Rotor shaft of a drone motor: it joins bell and propeller and turns in two ball bearings. Heights are from the lower bearing's underside.

- Bearings, bore 3 mm, at 0 to 3 and 11.6 to 14.6. The shaft must slide in from above. The upper inner ring is 4.3 mm across its face.
- Below: a wave washer, 0.3 mm as fitted, and an E-clip DIN 6799-2.3.
- Bell: bore 3.0 mm, from 16.2 to 18.8, fixed for good.
- Propeller: bore 2.5 mm, underside at 25.2. It is pushed down 1.2 mm with up to 20 N, and must stop there.
- A cross pin, 1.2 x 8 mm, at 31.9 drives the propeller.
- A spring with 3.4 mm inner diameter surrounds the shaft from 18.8 to 25.2.
- 5.5 N upward, 0.1 N m, 11,000 rpm, outdoors.
- 16,000 a year.

The bell needs a stop below it and the bearing one above it, so the shaft has a collar, 4.2 mm wide, from 14.6 to 16.2. It touches only the upper bearing's inner ring. The whole shaft is turned from bar of that width. This wastes about half the metal, but that is only 2 g a shaft, or 32 kg at 16,000 a year: too little to pay for heading tools, and the steps, the groove and the cross hole need the lathe in any case.

Stainless 420 resists damp and can be hardened, so the seats are ground afterwards. They are 2.992 mm, to slide through both bearings. In the bell the shaft is 3.03 mm, a press fit.

At 24.0 it steps down to 2.4 mm; the propeller lands on this step after its 1.2 mm. Peak torque puts 37 MPa into the plain 2.4 mm section. The cross hole raises that locally, which hardened steel can bear. The clip's groove is 2.3 mm in diameter and starts 0.3 mm below the bearing, as the washer needs.

The model, in CadQuery:

```python
"""Motor shaft."""

import cadquery as cq

BELL_TOP = 18.8
BASE_TOP = 14.6
BELL_FLOOR = 16.2
BEARING_BORE = 3
BEARING_LOW = 0
SHAFT_LOW, SHAFT_TOP, SHAFT_GROOVE_D, SHAFT_GROOVE_W, SHAFT_SHIM_T = -2.1, 33.6, 2.3, 0.65, 0.3
CROSS_PIN_D = 1.2
CROSS_PIN_Z = 31.9
SHAFT_NOSE_D, PROP_PRESS = 2.4, 1.2
HUB_Z = 25.2

SHAFT_SEAT_D = BEARING_BORE - 0.008  # f5: it slides through both inner rings
SHAFT_CLIP = BEARING_LOW - SHAFT_SHIM_T
SHAFT_GROOVE = SHAFT_CLIP - SHAFT_GROOVE_W
SHAFT_COLLAR_D = 4.2
SHAFT_STOP = HUB_Z - PROP_PRESS
SHAFT = [(SHAFT_NOSE_D / 2 - 0.2, SHAFT_TOP), (SHAFT_NOSE_D / 2, SHAFT_TOP - 0.2), (SHAFT_NOSE_D / 2, SHAFT_STOP), (1.48, SHAFT_STOP), (1.48, BELL_TOP + 0.5), (1.515, BELL_TOP), (1.515, BELL_FLOOR), (SHAFT_COLLAR_D / 2, BELL_FLOOR),
         (SHAFT_COLLAR_D / 2, BASE_TOP), (SHAFT_SEAT_D / 2, BASE_TOP), (SHAFT_SEAT_D / 2, SHAFT_LOW + 0.3), (1.2, SHAFT_LOW)]  # the bell is pressed onto the 3.03 mm seat, down to the collar

groove = [(SHAFT_SEAT_D / 2, SHAFT_CLIP), (SHAFT_GROOVE_D / 2, SHAFT_CLIP), (SHAFT_GROOVE_D / 2, SHAFT_GROOVE), (SHAFT_SEAT_D / 2, SHAFT_GROOVE)]  # DIN 6799 2.3

shaft = (
    cq.Workplane("XZ")
    .polyline([(0, SHAFT_TOP), *SHAFT[:-2], *groove, *SHAFT[-2:], (0, SHAFT_LOW)])
    .close()
    .revolve(360, (0, 0, 0), (0, 1, 0))
)
cross_pin = cq.Workplane("XZ").center(0, CROSS_PIN_Z).circle(CROSS_PIN_D / 2).extrude(3, both=True)

result = shaft.cut(cross_pin)
```
